The narrow door of a vending kiosk is a folded shell of 1.5 mm steel, open at its lower end. A closing piece is wanted that keeps the shell square and guides a bolt. Measure from the lock-side flank's outer face and from the front skin's inner face. The shell is 297.5 mm wide outside, and its hinge-side front corner has an inside radius of 43.5. At the back, 67.5 from the skin, returns leave an opening from 18.5 to 257.5. An 8 mm bolt passes downward at 47.5 across and 7 back. The piece must end flush with the shell's lower edge and back. It is used indoors, 300 a year.

A flat plate inside the shell ties skin and flanks together, and a flange on it bridges the foot of the gap between the returns. Both come from one piece of 1.5 mm DC01, the same sheet as the shell, so the weld heats both sides alike.

The plate is 294.5 wide and fills the shell from flank to flank. Its front corner follows the bend at R43.5; the other has R1.5, for the sharp fold there. It stops 1.5 short of the returns.

The flange is 238 long, which leaves 0.5 at each return, and stands 20 up, flush with the door's back. It stiffens the edge where the returns are missing.

A 9 mm hole gives the bolt 0.5 all round. Laser and one fold make the piece.

CAD program (CadQuery, mm):

```python
"""Narrow bottom cap. The lock-side flank's outer face is x = 297.5, the front skin's inner face y = -448.5 with the back toward +y, and the shell's lower edge z = 0."""

import cadquery as cq

T = 1.5
HALF = 595
FRONT = -450
FRONT_R = 45
SEAM = 295
SEAM_GAP = 5
DOOR_BACK = -381
SKIN = FRONT + T
HINGE_LIP = 555
NARROW_LIP = 316
BOLT_X = 345
BOLT_OFF = 7

hinge = HALF
edge = SEAM + SEAM_GAP / 2
lip = NARROW_LIP
rise = 20

back = DOOR_BACK - 2 * T
ends = (lip + 0.5, HINGE_LIP - 0.5)

plate = (
    cq.Workplane("XY", origin=(edge + T, SKIN, 0))
    .box(hinge - edge - 2 * T, back - SKIN, T, centered=False)
    .edges("|Z and >X and <Y")
    .fillet(FRONT_R - T)
    .edges("|Z and <X and <Y")
    .fillet(T)
    .faces("<Z")
    .workplane(origin=(BOLT_X, SKIN + BOLT_OFF, 0))
    .hole(9)
)

fold = (
    cq.Workplane("YZ", origin=(ends[0], 0, 0))
    .moveTo(back - 5, 0)
    .lineTo(back, 0)
    .tangentArcPoint((DOOR_BACK, 2 * T), relative=False)
    .lineTo(DOOR_BACK, rise)
    .lineTo(DOOR_BACK - T, rise)
    .lineTo(DOOR_BACK - T, 2 * T)
    .tangentArcPoint((back, T), relative=False)
    .lineTo(back - 5, T)
    .close()
    .extrude(ends[1] - ends[0])
)

cap = plate.union(fold)

result = cap
```
